An instrument well runs through the bottom of an ABS survey boat, and the same flange finishes its upper and lower end: 200 a year. The trunk between them is 230 × 140 mm inside with 15 mm corners and has 3 mm walls, bent hot and therefore scattering by some tenths; a strap 30 × 3 mm lies over the seam in the middle of each short end. Measured from the well's centre, an instrument frame above and a fairing below are each held by eight M4 screws, at 0 and 90 mm along with 81 to each side, and at 126 mm along on the centreline. The frame also locates on 5 mm dowels at (-50, -83) and (70, 83), and seals with an O-ring of 3 mm cord. It may bear 60 kg. Water stands in the well, and none may enter the hull.

One flange has to join the trunk, seal and hold threads, so it needs depth: I rout it from 12 mm ABS plate, which bonds to trunk and hull. It is 270 × 180 mm round a 230 × 140 mm opening.

Below, a rebate 7 mm deep takes the walls with 0.6 mm of room for their scatter, and two pockets take the straps. A strap moves out with its wall: 0.6 mm of scatter and 0.2 mm of adhesive under the strap need 0.8 mm, and a pocket that ended 121.3 mm from the centre would leave only 0.3 mm. Each pocket therefore reaches 121.8 mm, which still leaves 1.7 mm to the insert's hole. Adhesive fills the play. Walls and straps stop on the rebate's floor, so 589 N goes straight into about 740 mm of 3 mm wall, at 0.3 MPa.

Above, a groove 4 mm wide and 2.25 mm deep squeezes the 3 mm cord by a quarter. On the lower flange the same groove holds a bead of adhesive. Holes for threaded inserts and dowels are 9 mm deep and blind, so no water passes along a screw. The tightest spot is 1.5 mm between groove and insert, and inserts must go in squarely.

The part in CadQuery (millimetres):

```python
"""Well flange. One is bonded over each end of the trunk, whose walls and straps stop on its rebate. The groove takes the O-ring in the upper one, and a bead of adhesive in the lower."""

import cadquery as cq

WELL = (230, 140)
WELL_R = 15
WELL_WALL = 3
WELL_RIM, WELL_FLANGE_T, WELL_LIP, WELL_INSERT = 20, 12, 5, (5, 9)
WELL_PLAY = 0.6
BOND_LINE = 0.2  # the adhesive under a strap, which also moves out with its wall
WELL_STRAP = 30
STRAP_X, STRAP_POCKET_R = WELL[0] / 2 + WELL_WALL, 2.5  # the straps' seats, and the corners of their pockets in the flanges
WELL_SCREWS = [(x, y) for x in (-90, 0, 90) for y in (-81, 81)] + [(-126, 0), (126, 0)]
WELL_DOWELS, DOWEL_HOLE = [(-50, -83), (70, 83)], 5.1  # bonded into the flange; the frame seats one way round only
CORD_GROOVE = (4, 2.25)
WELL_SEAL = (240, 150, 20)


def rounded_block(size, depth, grow=0):
    """A block with rounded corners, down from z = 0."""
    long, wide, radius = size
    return (
        cq.Workplane("XY")
        .rect(long + 2 * grow, wide + 2 * grow)
        .extrude(-depth)
        .edges("|Z")
        .fillet(radius + grow)
    )


def well_block(grow=0):
    return rounded_block((*WELL, WELL_R), WELL_FLANGE_T, grow)


def rebate():
    """Round the trunk, with a pocket for the end of each strap."""
    pockets = rounded_block(
        (2 * (STRAP_X + WELL_WALL + WELL_PLAY + BOND_LINE), WELL_STRAP + 2 * STRAP_POCKET_R, STRAP_POCKET_R),
        WELL_FLANGE_T,
    )
    return well_block(WELL_WALL + WELL_PLAY).union(pockets).translate((0, 0, -WELL_LIP))


wide, deep = CORD_GROOVE
groove = rounded_block(WELL_SEAL, deep, wide / 2).cut(rounded_block(WELL_SEAL, deep, -wide / 2))

flange = well_block(WELL_RIM).cut(well_block()).cut(rebate()).cut(groove)
for places, d in ((WELL_SCREWS, WELL_INSERT[0]), (WELL_DOWELS, DOWEL_HOLE)):
    flange = flange.cut(cq.Workplane("XY").pushPoints(places).circle(d / 2).extrude(-WELL_INSERT[1]))

result = flange
```
